- Two of these carry a hydrogen cylinder on a drone's deck, 250 mm apart along its axis.
- Datum: the deck's top, on the centreline.
- Cylinder: 139 mm across, axis 84.5 mm above the deck, wrapped in 2 mm foam that is to be squeezed by 0.7 mm.
- Deck: M4 screws 38 mm to each side, into posts below.
- A metal band 32 mm wide passes over the cylinder. Its feet are held by M4 screws 80 mm to each side, on 3.2 mm of shims whose underside lies 23.5 mm above the deck.
- Load on each: about 110 N downward in a hard landing; the band pulls upward with 100 N at each foot.
- The band is undone whenever the cylinder is changed.
- 40 a year, so no costly tooling.

The shape follows a curve on top and needs flat seats at three levels. Printing it in PA12 powder gives all of that without a tool at 40 a year, and the nylon is kind to the cylinder.

The cradle's radius is 69.5 + 2 - 0.7 = 70.8 mm, which squeezes the foam as asked. Horns rise to 45.5 mm above the deck, so the cradle holds the lower 113 degrees and the cylinder cannot roll out sideways.

Only the cradle and the foot keep the band's 32 mm width, as flanges 3 mm thick. Between them a 15 mm web carries the load, with four windows to save weight.

Shoulders at 23.5 mm take the band's feet. They hold M4 metal inserts, because threads in nylon would wear as the band is undone. The deck screws sit in 10 mm counterbores, on seats 5 mm thick, and are reached from above before the cylinder goes in.

The model, in CadQuery:

```python
"""Saddle. The cylinder's axis is x, and the deck's top is z = -84.5."""

import cadquery as cq

Z_ARM = 540  # plane of the drone's arms; heights named Z are above the ground
M4_CLEAR = 4.5
PLATE_T, PLATE_GAP = 1.5, 46
Z_UPPER = Z_ARM + PLATE_GAP / 2
Z_TANK = 711
TANK_D = 139
BAND_W = 32
BAND_SCREW = 80
BAND_END = 88
SADDLE_SHOULDER_Z = 650
LINER_T = 2
LINER_SQUEEZE = 0.7
CRADLE_R = TANK_D / 2 + LINER_T - LINER_SQUEEZE
SADDLE_HORN_Z, SADDLE_HORN_Y, SADDLE_FOOT, SADDLE_SHOULDER, SADDLE_WALL, SADDLE_WEB, SADDLE_SEAT, SADDLE_COUNTERBORE = 672, 68, 48, 12, 3, 15, 5, 10
POST_H, POST_Y = 60, 38
Z_DECK = Z_UPPER + PLATE_T + POST_H
DECK_T = 2


def outline(corners):
    """A prism as wide as the band through the corners (y, z) or (y, z, radius)."""
    prism = cq.Workplane("YZ", origin=(-BAND_W / 2, 0, 0)).polyline([c[:2] for c in corners]).close().extrude(BAND_W)
    for y, z, radius in (c for c in corners if len(c) > 2):
        prism = prism.edges(cq.selectors.NearestToPointSelector((0, y, z))).fillet(radius)
    return prism


foot, shoulder, horn = Z_DECK + DECK_T - Z_TANK, SADDLE_SHOULDER_Z - Z_TANK, SADDLE_HORN_Z - Z_TANK
side = [(SADDLE_FOOT, foot), (BAND_END, shoulder - SADDLE_SHOULDER), (BAND_END, shoulder), (SADDLE_HORN_Y, shoulder), (SADDLE_HORN_Y, horn)]
saddle = outline(side + [(-y, z) for y, z in reversed(side)])
saddle = saddle.cut(cq.Workplane("YZ", origin=(-BAND_W / 2, 0, 0)).circle(CRADLE_R).extrude(BAND_W))
for window in (
    outline([(46, foot + 4, 1), (74, shoulder - 11, 1), (63, shoulder - 2, 2), (63, horn - 6, 1), (46, shoulder, 2)]),
    outline([(5, foot + SADDLE_WALL, 1), (30, foot + SADDLE_WALL, 1), (30, foot + 16, 1), (5, foot + 10, 1)]),
):
    saddle = saddle.cut(window).cut(window.mirror("XZ"))

# only the cradle and the foot keep the band's width
recess = (
    cq.Workplane("YZ", origin=(SADDLE_WEB / 2, 0, foot + SADDLE_WALL + TANK_D / 2))
    .rect(2 * BAND_END, TANK_D)
    .extrude((BAND_W - SADDLE_WEB) / 2)
    .cut(cq.Workplane("YZ").circle(CRADLE_R + SADDLE_WALL).extrude(BAND_W))
)
saddle = saddle.cut(recess).cut(recess.mirror("YZ"))

saddle = (
    saddle.copyWorkplane(cq.Workplane("XY", origin=(0, 0, foot + SADDLE_SEAT + TANK_D / 2)))
    .pushPoints([(0, s * POST_Y) for s in (-1, 1)])
    .cboreHole(M4_CLEAR, SADDLE_COUNTERBORE, TANK_D / 2)
)
saddle = (
    saddle.copyWorkplane(cq.Workplane("XY", origin=(0, 0, shoulder)))
    .pushPoints([(0, s * BAND_SCREW) for s in (-1, 1)])
    .hole(4 + 1, 2 * SADDLE_SHOULDER)
)

result = saddle
```
